Between the floor and the bearing carrier of a roof camera stands the outer wall of its base, which also holds the connectors; 400 are needed a year, for IP56 and −20 to +60 °C. Measured from the camera's underside, the floor's seat is at 18.8 mm (outside Ø79.4) and the carrier's at 44.5 mm (outside Ø80.2); each has a Ø71.94 spigot with an O-ring, reaching in to 22.2 and 39 mm, and four M3 screws inside clamp the stack, with a Ø1.5 pin standing 2.6 mm out of the floor's seat at radius 37.8, 180° from the front. At height 31.5 mm it takes an M12 × 1 socket (flange Ø15) at 156°, an M8 × 0.75 button (Ø10.4) at 180° and a 1/4-36 antenna jack (Ø9.4) at −156°, all sealed under their flanges, and at the front a badge 25.6 × 8.6 × 0.4 mm centred at 33.5 mm.

Two round spigots and three threaded ports call for a true bore and a wall thick enough to tap. I turn the shell from 6061-T6 tube and mill the ports with it lying on its side.

The bore is 72 mm, which gives 0.06 mm of play on the spigots, and chamfers at both mouths let the O-rings in without cutting them. The outside widens from 79.4 to 80.2 mm to meet both neighbours flush, so the wall is 3.7 to 4.1 mm.

A flange seal needs a flat face, so each port gets a spot face: Ø16, Ø11 and Ø10. The deepest, at the M12 socket, still leaves 2.8 mm of wall for the thread. The badge lies in a recess about 0.4 mm deep, where its edge is protected. A 1.6 mm blind hole takes the pin and fixes the ports' direction.

The part in CadQuery (millimetres):

```python
"""Base shell."""

import cadquery as cq

PORT_TURN = 156  # main socket; the antenna jack mirrors it
LEAD = 0.3  # lead-in chamfer
FIT = 0.1  # play of the pin in its hole
BODY_R = 40.1
RING_TOP = 18.8
SHELL_TOP = 44.5
SEAM_R = 39.7
SHELL_BORE = 72
SHELL_PIN = (-37.8, 0)
SHELL_PIN_D = 1.5
SHELL_PIN_DEEP = 3
BADGE_Z = 33.5
BADGE_L = 26
BADGE_H = 9
BADGE_R = 39.5
PORT_Z = 31.5
SOCKET_PORT = (PORT_TURN, 12, 1, 16, 38.8)  # M12 x 1
BUTTON_PORT = (180, 8, 0.75, 11, 39.3)  # M8 x 0.75
JACK_PORT = (-PORT_TURN, 6.35, 25.4 / 36, 10, 39.3)  # SMA, 1/4-36 UNS

SHELL_OUTSIDE = [(SEAM_R - 0.1, RING_TOP), (SEAM_R, RING_TOP + 0.1), (BODY_R, SHELL_TOP - LEAD), (BODY_R - LEAD, SHELL_TOP)]
SHELL_INSIDE = [(SHELL_BORE / 2 + LEAD, SHELL_TOP), (SHELL_BORE / 2, SHELL_TOP - 2 * LEAD), (SHELL_BORE / 2, RING_TOP + 2 * LEAD), (SHELL_BORE / 2 + LEAD, RING_TOP)]


def port_cutter(port):
    """The port's spot face and its hole, square to the shell."""
    turn, hole_d, _, spot_d, spot_r = port
    plane = cq.Workplane("YZ", origin=(spot_r, 0, PORT_Z))
    spot = plane.circle(spot_d / 2).extrude(3)
    hole = plane.circle(hole_d / 2).extrude(-6)
    return spot.union(hole).rotate((0, 0, 0), (0, 0, 1), turn)


def badge_patch(outside):
    """The badge's outline on the shell, from the floor of its recess out to a radius."""
    tube = (
        cq.Workplane("XY")
        .circle(outside)
        .circle(BADGE_R)
        .extrude(SHELL_TOP)
        .rotate((0, 0, 0), (0, 0, 1), 180)
    )
    return (
        cq.Workplane("YZ", origin=(0, 0, BADGE_Z))
        .slot2D(BADGE_L, BADGE_H)
        .extrude(2 * BODY_R)
        .intersect(tube)
    )


shell = (
    cq.Workplane("XZ")
    .polyline(SHELL_OUTSIDE + SHELL_INSIDE)
    .close()
    .revolve(360, (0, 0), (0, 1))
    .cut(badge_patch(BODY_R + 1))
)
for port in (SOCKET_PORT, BUTTON_PORT, JACK_PORT):
    shell = shell.cut(port_cutter(port))

pin_hole = (
    cq.Workplane("XY", origin=(0, 0, RING_TOP))
    .pushPoints([SHELL_PIN])
    .circle((SHELL_PIN_D + FIT) / 2)
    .extrude(SHELL_PIN_DEEP)
)

result = shell.cut(pin_hole)
```
